One piece must hold a brake and the motor shaft's rear bearing between motor housing and rear cover. Zero is the housing's face; the cover's face is 4 behind it. Both have 124 mm bores with O-rings at their mouths, and the outside is 143. The brake, 117.9 across, ends 2 behind zero and has three M3 threads on a 109 circle, at 80° and every 120°. The bearing, 55 × 68 × 7, lies from 3.5 to 10.5 behind and must float. On a 134 circle pass six M3 cover screws from 0°, a 3 mm dowel at 90° and four M2.5 screws of your own from 45°. Leads come through at radius 56.5 round 155°, with a plug of 5.2 × 13.6. On the rear go M3 screws at 230° and 250° on 108 and at 100° on 87, and an M4 earth screw at 45° on 98. Braking torque is 10.8 N m; 400 a year.

Spigots of 123.98 on both sides centre this piece in the housing and the cover on it, and the two O-rings seal round them. Only the 4 mm rim between is seen from outside.

I turn it from 6061-T6, which is light and a good earth path where the joint faces stay bare. A web 5 thick carries everything. The brake sits in a 118 recess in front. The bearing goes into a 68.02 seat behind, in a 76 boss, which is open at the back so that the shaft can grow, with 0.5 free at its shoulder for when the aluminium housing grows more than the steel shaft.

The M2.5 heads are sunk 2.7 into the rim, so the carrier stays screwed down when the cover comes off. The brake's screws are sunk 3.2 into the web.

The leads have a curved window, 8 wide over 30° of arc. The plug passes it whole, with a thin grommet in place, so nothing need be soldered inside.

CAD program (build123d, mm):

```python
"""Brake carrier. z runs rearward; the housing's face, the brief's zero, lies at z = 120."""

import math
from build123d import *

BODY_D = 143
Z_CARRIER = 120
Z_COVER = 124
EDGE = 0.5
SEAM = 0.3
LEAD = 0.6
SEAT_PLAY = 0.02
SPIGOT_PLAY = 0.02  # H6/h5 pilots, fine turned or ground, and gauged: at this mean play each holds the next bearing seat within 0.01 of the axis, at the limits of the fit within 0.022
COVER_PCD = 134


def spaced(count, first=0.0):
    return [first + k * 360 / count for k in range(count)]


COVER_SCREWS = spaced(6)
COVER_DOWEL = [90]
CARRIER_SCREWS, CARRIER_SINK_D, CARRIER_SINK = spaced(4, 45), 5, 2.7  # under the cover
CLEAR = {2.5: 2.7, 3: 3.4, 4: 4.5}
COVER_DOWEL_SLIP = 3.1
REAR_PILOT = 124
SPIGOT = 3
FRONT_BEARING = (50, 65, 7)
MAIN_BEARING = (60, 78, 10)
REAR_BEARING = (55, 68, 7)
Z_REAR = 123.5
FLOAT = 0.5
BRAKE_D = 118
BRAKE_PCD = 109
Z_WEB = 122
BRAKE_SINK_D, BRAKE_SINK = 6, 3.2
BRAKE_SCREWS = spaced(3, 80)
Z_DECK = Z_COVER + SPIGOT
CARRIER_BOSS = 76
LEAD_R = 56.5
LEAD_ANGLE = 155
SLOT_W = 8
SLOT_ARC = 30
EARTH_PCD = 98
EARTH_ANGLE = 45
BOARD_ANGLE = 240
BRACKET_PCD = 108
BRACKET_SCREWS = (-10, 10)
PLUG_PLACE = 100
TIE_PCD = 87


def plain(d, z0, z1, edge=SEAM):
    return [(d, z0, edge), (d, z1, edge)]


Z_REAR_END = Z_REAR + REAR_BEARING[2]
FRONT_BORE, MAIN_BORE, REAR_BORE = (size[1] + SEAT_PLAY for size in (FRONT_BEARING, MAIN_BEARING, REAR_BEARING))  # H7
BRAKE_CARRIER = ([(REAR_PILOT - SPIGOT_PLAY, Z_CARRIER - SPIGOT, EDGE), (REAR_PILOT - SPIGOT_PLAY, Z_CARRIER),
                  *plain(BODY_D, Z_CARRIER, Z_COVER), (REAR_PILOT - SPIGOT_PLAY, Z_COVER), (REAR_PILOT - SPIGOT_PLAY, Z_DECK, EDGE),
                  (CARRIER_BOSS, Z_DECK), (CARRIER_BOSS, Z_REAR_END, EDGE)],
                 [(BRAKE_D, Z_CARRIER - SPIGOT, LEAD), (BRAKE_D, Z_WEB), (REAR_BEARING[1] - 4, Z_WEB, SEAM),
                  (REAR_BEARING[1] - 4, Z_REAR - FLOAT), (REAR_BORE, Z_REAR - FLOAT), (REAR_BORE, Z_REAR_END, LEAD)])


def polar(r, angle):
    return r * math.cos(math.radians(angle)), r * math.sin(math.radians(angle))


def on_circle(pcd, angles):
    return [polar(pcd / 2, a) for a in angles]


def half_section(outside, inside):
    """The sketch that a turned piece is revolved from."""
    corners = [*outside, *reversed(inside)]
    with BuildSketch(Plane.XZ) as sketch:
        Polygon(*[(d / 2, z) for d, z, *_ in corners], align=None)
        for d, z, size in (c for c in corners if len(c) == 3 and c[2]):
            corner = sketch.vertices().sort_by_distance((d / 2, z, 0))[0]
            if size > 0:
                chamfer(corner, size)
            else:
                fillet(corner, -size)
    return sketch.sketch


def circles(d, pcd, angles, z):
    with BuildSketch(Plane.XY.offset(z)) as sketch:
        with Locations(*on_circle(pcd, angles)):
            Circle(d / 2)
    return sketch.sketch


def holes(d, pcd, angles, z0, z1):
    """A pattern of axial holes in the piece that is being built."""
    extrude(circles(d, pcd, angles, z0), z1 - z0, mode=Mode.SUBTRACT)


def lead_slot(width, r=LEAD_R, z=Z_DECK):
    """The way for the leads, as an arc of that width at radius r."""
    with BuildSketch(Plane.XY.offset(z)) as sketch:
        with BuildLine(mode=Mode.PRIVATE):
            middle = CenterArc((0, 0), r, LEAD_ANGLE - SLOT_ARC / 2, SLOT_ARC)
        SlotArc(middle, width)
    return sketch.sketch


with BuildPart() as carrier:
    revolve(half_section(*BRAKE_CARRIER), Axis.Z)
    holes(CLEAR[3], COVER_PCD, COVER_SCREWS, Z_CARRIER, Z_COVER)
    holes(COVER_DOWEL_SLIP, COVER_PCD, COVER_DOWEL, Z_CARRIER, Z_COVER)
    holes(CLEAR[2.5], COVER_PCD, CARRIER_SCREWS, Z_CARRIER, Z_COVER)
    holes(CARRIER_SINK_D, COVER_PCD, CARRIER_SCREWS, Z_COVER - CARRIER_SINK, Z_COVER)
    holes(CLEAR[3], BRAKE_PCD, BRAKE_SCREWS, Z_WEB, Z_DECK)
    holes(BRAKE_SINK_D, BRAKE_PCD, BRAKE_SCREWS, Z_DECK - BRAKE_SINK, Z_DECK)
    holes(3, BRACKET_PCD, [BOARD_ANGLE + a for a in BRACKET_SCREWS], Z_WEB, Z_DECK)
    holes(3, TIE_PCD, [PLUG_PLACE], Z_WEB, Z_DECK)
    holes(4, EARTH_PCD, [EARTH_ANGLE], Z_WEB, Z_DECK)
    extrude(lead_slot(SLOT_W), Z_CARRIER - SPIGOT - Z_DECK, dir=(0, 0, 1), mode=Mode.SUBTRACT)

result = carrier.part
```
